A small circuit card with two back-up cells sits inside the robot's base. A fitter must be able to bring it out through the connector panel and change a cell. Design the piece that closes this opening and carries the card.

Take the centre of the opening as datum. The opening is 60 wide × 90 mm high, with 4 mm corners. The panel has four M4 threads round it at (±34, ±49) mm, and a 1 mm gasket lies between. The card measures 56 × 86 mm, weighs well under 100 g, and has 3.2 mm holes at (±24, ±39) mm. It needs about 6 mm of air behind it for solder joints.

Neighbouring sockets and screw heads leave a field of 92 × 116 mm. The outside sees spatter and grinding dust. Yearly need: 400.

The card should come out with the door, so one flat plate does both jobs. The load is only the card's weight, and 2 mm of mild steel S235 is ample. It is laser-cut, tumbled and powder-coated.

The plate is 78 × 108 mm with 5 mm corners. It overlaps the opening by 9 mm on every side, which gives the gasket its land, and it stays inside the free field.

Four 4.5 mm holes at (±34, ±49) take the M4 screws. Four 4.2 mm holes at (±24, ±39) take pressed-in M3 standoffs. Standoffs 8 mm long, flush with the outside, hold the card 6 mm behind the plate.

The 56 × 86 mm card then passes through the opening with 2 mm to spare on each side.

The model, in FreeCAD:

```python
"""Battery door."""

import FreeCAD as App
import Part
from FreeCAD import Vector

CLEAR = {3: 3.4, 4: 4.5, 5: 5.5, 6: 6.6, 8: 9, 10: 11, 12: 13.5, 16: 18}


def grid(across, along):
    return [(u * across / 2, v * along / 2) for u, v in ((1, 1), (-1, 1), (-1, -1), (1, -1))]


def clear_holes(points, size):
    return [(u, v, CLEAR[size]) for u, v in points]


DOOR_SIZE = (78, 108)
DOOR_SCREWS = grid(68, 98)
CARD_POSTS = grid(48, 78)
DOOR_THICK = 2

width, height = DOOR_SIZE
plate = Part.makeBox(width, height, DOOR_THICK, Vector(-width / 2, -height / 2, 0))
plate = plate.makeFillet(5, [e for e in plate.Edges if e.BoundBox.ZLength > DOOR_THICK / 2])

holes = [*clear_holes(DOOR_SCREWS, 4), *((u, v, 4.2) for u, v in CARD_POSTS)]
result = plate.cut([Part.makeCylinder(d / 2, DOOR_THICK + 2, Vector(u, v, -1)) for u, v, d in holes])
Part.show(result)
```
